Four motor drives of 3.8 kg and their 0.9 kg breakers stand one above another in a switchboard column 550 mm wide, and need a common earthed back that is equipped on a bench and brought in from behind. From the column's left edge and foot, each 500 mm compartment has a drive at 330 mm and a breaker at 135 mm, both 250 mm up; the drive's screws are 140 mm above and below its middle, and the breaker's are 35 mm right and 25.5 mm down, and the opposite. The back is held by 4.8 mm screws at 90 and 460 mm, into a shelf flange 514 mm up and into a deck whose underside is 2,053 mm up, there 28 mm behind that flange. Cores and cooling air need 35 mm beside each partition, and 40 are required a year.

One tall plate lets all four circuits be mounted on the bench. It is 1.9 mm galvanised steel, laser-cut and folded, and is left unpainted so that the drives' heat sinks are bonded to it through their screws. That does not replace the drives' protective earth, which is a 6 mm² core to each. The breakers' cases are plastic.

It is 470 mm wide, which leaves about 38 mm on each side for cores and air. All four edges fold back 40 mm. They keep a sheet 1,995 mm high from bending under its devices.

The plate weighs about 17 kg and its devices 19 kg. Its top flange lies against the deck and hangs from two screws. If these carried everything, each would take about 180 N. Two more screws hold it to the lowest shelf.

Sixteen 3.8 mm holes take the devices' tapping screws, so no nuts are needed behind. The plate's two screws at the deck have 5.5 mm holes. At the shelf such holes would be too tight: they leave a screw 0.35 mm of play, but shelf and deck are 1,539 mm apart in a welded carcass, which can easily be 1 mm out. The two screws there therefore have upright slots 5.5 mm wide and 12 mm long, which leave 3.6 mm up and down.

The part in CadQuery (millimetres):

```python
"""Right drive plate."""

import cadquery as cq

SHEET = 1.9  # carcass, doors, covers, mounting plates, and the partitions that carry terminals
LONG_RADIUS = 3.2  # inside the long bends of carcass, plates and rear covers; all others have one thickness
CORNER_GAP = 0.2  # between the flanges of a pan; the weld that closes it is not drawn
DOORS_HIGH = 2000
WIDTH = 550
WIDE_FACE = 55  # from the top of the doors to the deck's upper face
PLATE_FLANGE, PLATE_SIDE, PLATE_FOOT = 40, 40, 58
PLATE_SCREW_X, PLATE_SCREW_Y, PLATE_SCREW_Z = 90, 28, 14
PILOT, SCREW_HOLE, SCREW_SLOT = 3.8, 5.5, 12  # for tapping screws 4.8; the slot leaves 3.6 each way
DRIVE_BREAKER = (75, 130)
DECK_Z = DOORS_HIGH + WIDE_FACE
DOOR_HIGH = 500
LEVELS = range(0, DOORS_HIGH, DOOR_HIGH)
GEAR = [("Small drive", 330, 250), ("Drive breaker", 135, 250)]
BREAKER_U, BREAKER_V = DRIVE_BREAKER[0] / 2 - 12, DRIVE_BREAKER[1] / 2 - 30
FIXINGS = {  # screw holes about a device's middle
    "Drive breaker": [(-BREAKER_V, BREAKER_U), (BREAKER_V, -BREAKER_U)],  # it lies with its line end toward the busbars
    "Small drive": [(0, -140), (0, 140)],
}


def pan(x0, x1, z0, z1, deep, radius):
    """A sheet on y = 0 with four flanges folded back."""
    bend, end = radius + SHEET, SHEET + CORNER_GAP
    wide, high = x1 - x0, z1 - z0

    upright = (
        cq.Workplane(origin=(x0, 0, z0 + bend))
        .box(wide, deep, high - 2 * bend, centered=False)
        .edges("|Z and <Y").fillet(radius + SHEET)
    )
    upright = upright.cut(
        cq.Workplane(origin=(x0 + SHEET, SHEET, z0 + bend))
        .box(wide - 2 * SHEET, deep, high - 2 * bend, centered=False)
        .edges("|Z and <Y").fillet(radius)
    )

    level = (
        cq.Workplane(origin=(x0 + bend, 0, z0))
        .box(wide - 2 * bend, deep, high, centered=False)
        .edges("|X and <Y").fillet(radius + SHEET)
    )
    level = level.cut(
        cq.Workplane(origin=(x0 + bend, SHEET, z0 + SHEET))
        .box(wide - 2 * bend, deep, high - 2 * SHEET, centered=False)
        .edges("|X and <Y").fillet(radius)
    )

    body = upright.union(level)
    # the flanges close up at the corners
    for x in (x0, x1 - SHEET):
        body = body.union(
            cq.Workplane(origin=(x, bend, z0 + end))
            .box(SHEET, deep - bend, high - 2 * end, centered=False)
        )
    for z in (z0, z1 - SHEET):
        body = body.union(
            cq.Workplane(origin=(x0 + end, bend, z))
            .box(wide - 2 * end, deep - bend, SHEET, centered=False)
        )
    return body


top = DECK_Z - SHEET
plate_screw_xs = (PLATE_SCREW_X, WIDTH - PLATE_SCREW_X)
gear_holes = [(x + u, foot + z + v) for foot in LEVELS for piece, x, z in GEAR for u, v in FIXINGS[piece]]
plate_screws = [(x, LEVELS[1] + PLATE_SCREW_Z) for x in plate_screw_xs]  # into the lowest shelf

result = (
    pan(PLATE_SIDE, WIDTH - PLATE_SIDE, PLATE_FOOT, top, PLATE_FLANGE, LONG_RADIUS)
    .cut(cq.Workplane("XZ").pushPoints(gear_holes).circle(PILOT / 2).extrude(-SHEET))
    .cut(cq.Workplane("XZ").pushPoints(plate_screws).slot2D(SCREW_SLOT, SCREW_HOLE, 90).extrude(-SHEET))
    # the plate hangs from the deck
    .cut(
        cq.Workplane("XY", origin=(0, 0, top))
        .pushPoints([(x, PLATE_SCREW_Y) for x in plate_screw_xs])
        .circle(SCREW_HOLE / 2)
        .extrude(-SHEET)
    )
)
```
